One identical frame closes each side of a pool robot's hull, under water. Positions are (y from the middle, z from the floor); "out" is from the inner face.
- Hull: screws at (±75, 19.6), (±127, 106), (±128, 180), with 6 mm spigots.
- Roller bushes: 27 mm, at (±150, 46).
- Motor housing's nose: 33.7 mm, at (0, 46).
- Belt idlers: sleeves with 10.1 mm bore, 17 long, from 16 out, then a 7.6 mm twelve-point end, at (±34.8, 42). Each is pressed with 260 N at 24.5 out, in short peaks 500 N.
- Belt cover: seats at (±91, 58.5), 36 out.
- Shell: cleats at (±105, 188), 8.5 out, each lifting 100 N, at worst 137 N; side screw at (0, 202), 21 out.
- Deck: 6 mm pegs at (±30, 196.5), which lift out upward.
- Cable: 22 mm hole at (0, 108), clamp screws 19 to each side.
- Foam float: 240 × 36, centred at z 142.2.
- Basket rims rest on the top edge, z 203 at y ±44, falling 8° outward; the baskets' feet need guiding, 7 inside the face at (±73, 32).
- 30,000 a year.

The idlers set the material. Each presses its 10 mm post with 260 N, 8.5 mm beyond the boss that carries it. That is 2,200 N mm, or about 22 MPa at the root. Short peaks double it, and half of it stays on at rest, so creep has to be tested. A plain corner there, moulded to some 0.2 mm, lets the peaks reach about 2.8 × 43 = 120 MPa, about all that the material below bears in bending. So the root has a 0.8 mm radius, which brings them down to about 1.9 × 43 = 82 MPa. I ask the sleeve's designer for a 0.8 mm chamfer at the inner end of its bore, to clear the radius. I use glass-filled PP, injection moulded, which is stiff and stands pool water.

A 3 mm plate with a 13 mm deep rim and ribs gives stiffness without thick sections. The boss under each post is 22 mm across and cored from behind. A deep rib runs up through it to take the belt's pull, and another joins the two posts to the ring round the motor nose.

The bush seats are 13 mm deep, so the rollers stay square. The cleat screws enter from the top edge, in line with the lift. Slots open upward for the deck's pegs. A shallow walled pocket grips the float, and wedges on the inner face guide the baskets.

The model, in FreeCAD:

```python
"""Side frame. X is the brief's y, Y its z, and Z points out from the inner face; names that end in _X count from the robot's middle, with the inner face at FRAME_X.
Tub, spine and rail are the brief's hull, deck and belt cover."""

import math
import FreeCAD as App
import Part
from FreeCAD import Vector

WALL, THIN = 3, 2.5  # the plate; walls round bores, and the length of the posts' hexagons
DRAFT, CORE_DRAFT = 1.0, 0.7  # on the wedge for a basket's foot; on the other drafted faces
PILOT, CLEAR, BOSS, PILOT_DEEP = 2.8, 3.9, 8, 12  # for 3.5 tapping screws
SPIGOT_D, SPIGOT_H = 6, 1.2  # pilots that locate tub and spine in the frames
PRESS = 0.08  # roller bushes; each is also trapped between its shoulder and the next piece
SHELL_SCREW_Z = 202
SHELL_SEAT_X = 174
CLEAT_X = 161.5
CLEAT_Y = 105
CLEAT_Z = 188
CLEAT_W = 17
CABLE_Z = 108
DECK_Y = 43.7
AXLE_Y = 150
AXLE_Z = 46
RING_D = 58
FRAME_BUSH_D = 27
PITCH = 5
BELT_BACK = 1.17
BELT_TEETH = 158
TAKE_UP = 1.5  # the path is this much longer than the belt: half takes up the wheels' play, half stretches it to 100 N
ROLLER_TEETH = 30
DRIVE_TEETH = 20
IDLER_D, IDLER_Y, IDLER_X, IDLER_L, POST_D, POST_HEX, POST_BOSS = 34, 36, 169, 17, 10, 7.5, 22
THROW = 1.2
POST_ROOT_R = 0.8  # the sleeve's bore needs a chamfer of the same size to clear it
RAIL_SCREW_Y, RAIL_SCREW_Z, RAIL_SEAT_X = 91, 58.5, 189
FRAME_X, FRAME_W, FRAME_Y, FRAME_FOOT = 153, 13, 134.5, 13
FRAME_RIBS_Z, FRAME_RIBS_Y = (84, 123.5), (-90, THROW - IDLER_Y, IDLER_Y - THROW, 90)
TRIM_SIZE, TRIM_R, TRIM_Z = (240, 36, 24), 5, 142.2
TUB_SCREWS = [(75, 19.6), (127, 106), (128, 180)]
SPINE_SPIGOT = (30, 196.5)
INTAKE_Y = 73
BASKET_Z = 32
GUIDE_PLAY = 0.4
BASKET_FOOT, BASKET_HEAD = (146, 55, 87, BASKET_Z), (151.8, 50, 118, 208)  # half length, inner side, outer side, height
RIM_IN = 44
RIM_Z = 203
RIM_SLOPE = 8
MESH_T = 0.3
BOX_X = 132
NOSE_D = 34.2
CABLE_HOLE = 22
CLAMP_SCREW_Y = 19
X, Y, Z = Vector(1, 0, 0), Vector(0, 1, 0), Vector(0, 0, 1)
BOTH = (1, -1)


def tan(degrees):
    return math.tan(math.radians(degrees))


def polar(r, degrees, z=0.0):
    return Vector(r * math.cos(math.radians(degrees)), r * math.sin(math.radians(degrees)), z)


def rod(at, way, d, length, draft=0.0):
    """A round boss or core pin, d across at its root, that narrows along its way by the draft."""
    if draft:
        return Part.makeCone(d / 2, d / 2 - length * tan(draft), length, Vector(*at), way)
    return Part.makeCylinder(d / 2, length, Vector(*at), way)


def pilot(at, way, d, depth):
    """The cored hole for a tapping screw, d across half way down."""
    return rod(at, way, d + depth * tan(CORE_DRAFT), depth, CORE_DRAFT)


def pad(at, way, w, h, length, draft=0.0, across=X):
    """A rectangular boss, rib or pocket that narrows along its way; w lies along across."""
    x, z, t = w / 2, h / 2, length * tan(draft)
    block = Part.makeWedge(-x, 0, -z, t - z, t - x, x, length, z, z - t, x - t)
    block.Placement = App.Placement(Vector(*at), App.Rotation(across, way, across.cross(way), "XYZ"))
    return block


def outline(arcs, inset=0.0, z=0.0):
    """A closed wire of arcs joined by their tangents. Each arc is (centre, radius, first and last angle of the outward normal); hollow corners have a negative radius."""
    bends = [[c + polar(r - inset, a, z) for a in (first, (first + last) / 2, last)] for c, r, first, last in arcs]
    edges = []
    for bend, following in zip(bends, bends[1:] + bends[:1]):
        edges += [Part.Arc(*bend).toShape(), Part.makeLine(bend[2], following[0])]
    return Part.Wire(edges)


def drafted(arcs, z, length, draft, inset=0.0):
    """A block from such an outline that narrows from z on; it goes down if length is negative."""
    return Part.makeLoft([outline(arcs, inset, z), outline(arcs, inset + abs(length) * tan(draft), z + length)], True, True)


def round_pad(y, z, w, h, length, r, draft):
    """A pad on the plate with round corners."""
    corners = [(1, 1, 0), (-1, 1, 90), (-1, -1, 180), (1, -1, 270)]
    return drafted([(Vector(y + i * (w / 2 - r), z + j * (h / 2 - r)), r, a, a + 90) for i, j, a in corners], WALL, length, draft)


def polygon(points):
    return Part.makePolygon([*points, points[0]])


def prism(points, along):
    """A rib or wedge from its outline."""
    return Part.Face(polygon(points)).extrude(along)


def hexagon(at, flats, length):
    return prism([at + polar(flats / 2 / math.cos(math.radians(30)), 60 * k) for k in range(6)], Z * length)


def narrowed(points, by):
    """The corners of a clockwise outline after its sides have moved inwards."""
    corners = []
    for a, p, b in zip(points[-1:] + points[:-1], points, points[1:] + points[:1]):
        m, n = (p - a).normalize().cross(Z), (b - p).normalize().cross(Z)
        corners.append(p + (m + n) * (by / (1 + m.dot(n))))
    return corners


def rim_z(y):
    return RIM_Z - (y - RIM_IN) * tan(RIM_SLOPE)


def pitch_r(teeth):
    return teeth * PITCH / math.tau


def belt_runs(idler_up):
    """The pitch line from the bottom of the drive pulley, anticlockwise: (centre, signed radius, angle in, sweep, straight run after it)."""
    big, idler = pitch_r(ROLLER_TEETH), -IDLER_D / 2 - BELT_BACK
    wheels = [(Vector(0, 0), pitch_r(DRIVE_TEETH)), (Vector(IDLER_Y, idler_up), idler), (Vector(AXLE_Y, 0), big), (Vector(-AXLE_Y, 0), big), (Vector(-IDLER_Y, idler_up), idler)]
    headings, straights = [], []
    for (a, ra), (b, rb) in zip(wheels, wheels[1:] + wheels[:1]):
        headings.append(math.atan2((b - a).y, (b - a).x) - math.asin((rb - ra) / (b - a).Length))
        straights.append(math.sqrt((b - a).Length ** 2 - (rb - ra) ** 2))
    return [(c, r, headings[k - 1], (headings[k] - headings[k - 1]) * math.copysign(1, r) % math.tau, straights[k]) for k, (c, r) in enumerate(wheels)]


def idler_height():
    """Where the idlers stand when the belt is tensioned."""
    low, high = -12.0, 0.0
    for _ in range(30):
        up = (low + high) / 2
        low, high = (up, high) if sum(abs(r) * sweep + run for _, r, _, sweep, run in belt_runs(up)) < BELT_TEETH * PITCH + TAKE_UP else (low, up)
    return up


IDLER_UP = idler_height()
FRAME_SCREWS = [(e * y, z) for y, z in TUB_SCREWS for e in BOTH]
POSTS = [Vector(s * (IDLER_Y - THROW), AXLE_Z + IDLER_UP) for s in BOTH]


def spigot_slot(s):
    """The spine lifts out of these."""
    r, y, z = (SPIGOT_D + 0.15) / 2, s * SPINE_SPIGOT[0], SPINE_SPIGOT[1] + 6
    reach = (SPIGOT_D + 12) / 2 - r
    ends = [(Vector(y, z + reach), r, 0, 180), (Vector(y, z - reach), r, 180, 360)]
    return Part.Face(outline(ends)).extrude(Z * (SPIGOT_H + 0.05))


def frame_back_holes():
    """What is cored from the frame's inner face."""
    nose = NOSE_D - 2 * (FRAME_X - BOX_X) * tan(CORE_DRAFT) + 0.3
    holes = [rod((0, SHELL_SCREW_Z, 0), Z, CLEAR + 0.3, SHELL_SEAT_X - FRAME_X, CORE_DRAFT), rod((0, AXLE_Z, 0), Z, nose, FRAME_W, CORE_DRAFT), rod((0, AXLE_Z, 0), Z, nose + 1.6, 1, 45)]
    for s, post in zip(BOTH, POSTS):
        holes += [rod((s * AXLE_Y, AXLE_Z, 0), Z, FRAME_BUSH_D - PRESS, FRAME_W, CORE_DRAFT), rod(post, Z, POST_BOSS - 2 * THIN, IDLER_X - FRAME_X - 4, CORE_DRAFT), rod(post, Z, 5, IDLER_X - FRAME_X - 1, CORE_DRAFT),
                  rod((s * RAIL_SCREW_Y, RAIL_SCREW_Z, 0), Z, 5, 20, CORE_DRAFT), pad((s * CLEAT_Y, CLEAT_Z - 8.5, 0), Z, 4, 12, 4.6, CORE_DRAFT), spigot_slot(s)]
    return holes


def frame_top_holes():
    """What is cored from the frame's top edge: a seat and a screw hole for each of the shell's cleats."""
    seat = lambda s, out: (s * CLEAT_Y, CLEAT_Z, out)
    return [h for s in BOTH for h in (pad(seat(s, WALL + 6.5), Y, CLEAT_W + 1.6, 12, 60, -CORE_DRAFT), pilot(seat(s, CLEAT_X - FRAME_X), -Y, PILOT, PILOT_DEEP + 2))]


def frame_guides(s):
    """Two wedges on the inner face: one leads a basket's foot along its length, one keeps its rim off the spine."""
    foot, reach = BASKET_FOOT[0] + GUIDE_PLAY + MESH_T, RIM_Z - 12
    slope = [(BASKET_Z - 4, 0), (BASKET_Z - 3.8, foot - FRAME_X), (BASKET_Z + 4, foot + 0.2 - FRAME_X), (BASKET_Z + 40, 0)]
    ramp = prism([Vector(s * INTAKE_Y - 5, z, out) for z, out in slope], X * 10)
    side = basket_at(reach)[1] - GUIDE_PLAY
    ledge = [Vector(DECK_Y + 0.5, RIM_Z - 3), Vector(side, reach + 2), Vector(side, reach - 3), Vector(side - 2, reach - 3), Vector(side - 2, reach + 1), Vector(DECK_Y + 0.5, RIM_Z - 7)]
    sections = [(ledge, 0), (narrowed(ledge, 10 * tan(CORE_DRAFT)), -10)]
    return [ramp.common(pad((s * INTAKE_Y, BASKET_Z + 18, 0), -Z, 2.4, 60, 10, DRAFT)),
            Part.makeLoft([polygon([Vector(s * p.x, p.y, out) for p in points]) for points, out in sections], True, True)]


def basket_at(z):
    """Half length, inner and outer side of the basket at a height."""
    t = (z - BASKET_Z) / (BASKET_HEAD[3] - BASKET_Z)
    return [p + t * (q - p) for p, q in zip(BASKET_FOOT[:3], BASKET_HEAD[:3])]


def idler_post(at):
    """An idler's post on its boss, with a radius at the root, where the belt's pull bends it most."""
    boss = rod(at + Z * WALL, Z, POST_BOSS, IDLER_X - FRAME_X - WALL, CORE_DRAFT)
    post = boss.fuse(rod(at + Z * (IDLER_X - FRAME_X), Z, POST_D, IDLER_L, CORE_DRAFT))
    root = [e for e in post.Edges if isinstance(e.Curve, Part.Circle) and abs(e.Curve.Radius - POST_D / 2) < 1e-4]
    return post.makeFillet(POST_ROOT_R, root)


ring, corner = RING_D / 2, 5
foot_y = AXLE_Y - (AXLE_Z - FRAME_FOOT - ring / math.cos(math.radians(5))) / tan(5)
half = [(Vector(foot_y - corner * tan(2.5), FRAME_FOOT + corner), corner, -90, -85),
        (Vector(AXLE_Y, AXLE_Z), ring, -85, 90),
        (Vector(FRAME_Y + corner, AXLE_Z + ring + corner), -corner, 90, 0),
        (Vector(FRAME_Y - corner, rim_z(FRAME_Y - corner) - corner / math.cos(math.radians(RIM_SLOPE))), corner, 0, 90 - RIM_SLOPE),
        (Vector(RIM_IN - corner * tan(RIM_SLOPE / 2), RIM_Z - corner), corner, 90 - RIM_SLOPE, 90)]
plate = half + [(Vector(-c.x, c.y), r, 180 - last, 180 - first) for c, r, first, last in reversed(half)]

seats = [pad((s * CLEAT_Y, CLEAT_Z + 10, WALL), Z, CLEAT_W + 6.6, 25, FRAME_W, CORE_DRAFT) for s in BOTH]
pocket = drafted(plate, FRAME_W, WALL - FRAME_W, CORE_DRAFT, 2.3).cut(seats)
frame = drafted(plate, 0, FRAME_W, CORE_DRAFT).cut(pocket)

parts = [pad((s * CLEAT_Y, CLEAT_Z - 8.5, WALL), Z, BOSS + 0.6, 16, FRAME_W - WALL, CORE_DRAFT) for s in BOTH]
parts += [pad((s * CLEAT_Y, CLEAT_Z - 21.5, WALL), Z, 2, 12, 6.5, CORE_DRAFT) for s in BOTH]
parts.append(rod((0, AXLE_Z, WALL), Z, NOSE_D + 2 * THIN, FRAME_W - WALL, CORE_DRAFT))  # pilots the motor box's nose
parts.append(pad((0, AXLE_Z + IDLER_UP, WALL), Z, 2 * IDLER_Y, 2.4, FRAME_W - WALL - 0.5, CORE_DRAFT))
parts.append(rod((0, SHELL_SCREW_Z, 0), Z, BOSS, SHELL_SEAT_X - FRAME_X, CORE_DRAFT))
low, high = TRIM_Z + TRIM_SIZE[1] / 2 + 0.5, SHELL_SCREW_Z - 2.5
gusset = [(low, WALL), (high, WALL), (high, SHELL_SEAT_X - FRAME_X - 2), (low, WALL + 5)]
parts.append(prism([Vector(-1.2, z, out) for z, out in gusset], X * 2.4))  # gusset under the boss for the shell's side screw
parts += [pad((0, z, WALL), Z, 2 * FRAME_Y - 2, 2, 7, CORE_DRAFT) for z in FRAME_RIBS_Z]
parts.append(round_pad(0, TRIM_Z, TRIM_SIZE[0] + 3, TRIM_SIZE[1] + 3, 6.8, TRIM_R + 1.5, CORE_DRAFT))  # pocket that grips the trim float
frame = frame.fuse(parts).removeSplitter()
frame = frame.cut(round_pad(0, TRIM_Z, TRIM_SIZE[0] - 1, TRIM_SIZE[1] - 1, 8, TRIM_R - 0.5, -CORE_DRAFT))
frame = frame.fuse([pad((y, sum(FRAME_RIBS_Z) / 2, WALL), Z, 2, FRAME_RIBS_Z[1] - FRAME_RIBS_Z[0], 6.5, CORE_DRAFT) for y in FRAME_RIBS_Y])

for s, idler in zip(BOTH, POSTS):
    axle, rail, tip = Vector(s * AXLE_Y, AXLE_Z), Vector(s * RAIL_SCREW_Y, RAIL_SCREW_Z), IDLER_X + IDLER_L - FRAME_X
    parts = [rod(axle + Z * WALL, Z, FRAME_BUSH_D + 2 * THIN, FRAME_W - WALL, CORE_DRAFT)]
    parts += [pad(axle + polar(21, a, WALL), Z, 13, 2, 7, CORE_DRAFT, polar(1, a)) for a in (90 - 90 * s, 90 - 20 * s, 270 + 20 * s)]
    parts += [idler_post(idler), hexagon(idler + Z * tip, POST_HEX, THIN)]
    parts.append(pad((idler.x, (FRAME_FOOT + 1 + FRAME_RIBS_Z[0]) / 2, WALL), Z, 2.4, FRAME_RIBS_Z[0] - FRAME_FOOT - 1, FRAME_W - WALL - 0.5, CORE_DRAFT))  # takes the belt's pull
    parts += [rod(rail + Z * WALL, Z, 10, RAIL_SEAT_X - FRAME_X - WALL, CORE_DRAFT), pad(rail + Vector(0, 14, WALL), Z, 2, 22, 6.5, CORE_DRAFT)]
    parts += [*frame_guides(s), rod((s * CLAMP_SCREW_Y, CABLE_Z, 0), -Z, BOSS, PILOT_DEEP - 1, CORE_DRAFT)]
    frame = frame.fuse(parts).removeSplitter()
    frame = frame.cut([pilot(idler + Z * (tip + THIN), -Z, PILOT, PILOT_DEEP + 6), pilot(rail + Z * (RAIL_SEAT_X - FRAME_X), -Z, PILOT, PILOT_DEEP),
                       pilot((s * CLAMP_SCREW_Y, CABLE_Z, WALL), -Z, PILOT, PILOT_DEEP)])

frame = frame.cut([*frame_back_holes(), *frame_top_holes(), rod((0, CABLE_Z, 0), Z, CABLE_HOLE, WALL)])
frame = frame.cut([h for y, z in FRAME_SCREWS for h in (rod((y, z, 0), Z, CLEAR, WALL), rod((y, z, 0), Z, SPIGOT_D + 0.15, SPIGOT_H + 0.05))])

result = frame.removeSplitter()
Part.show(result)
```
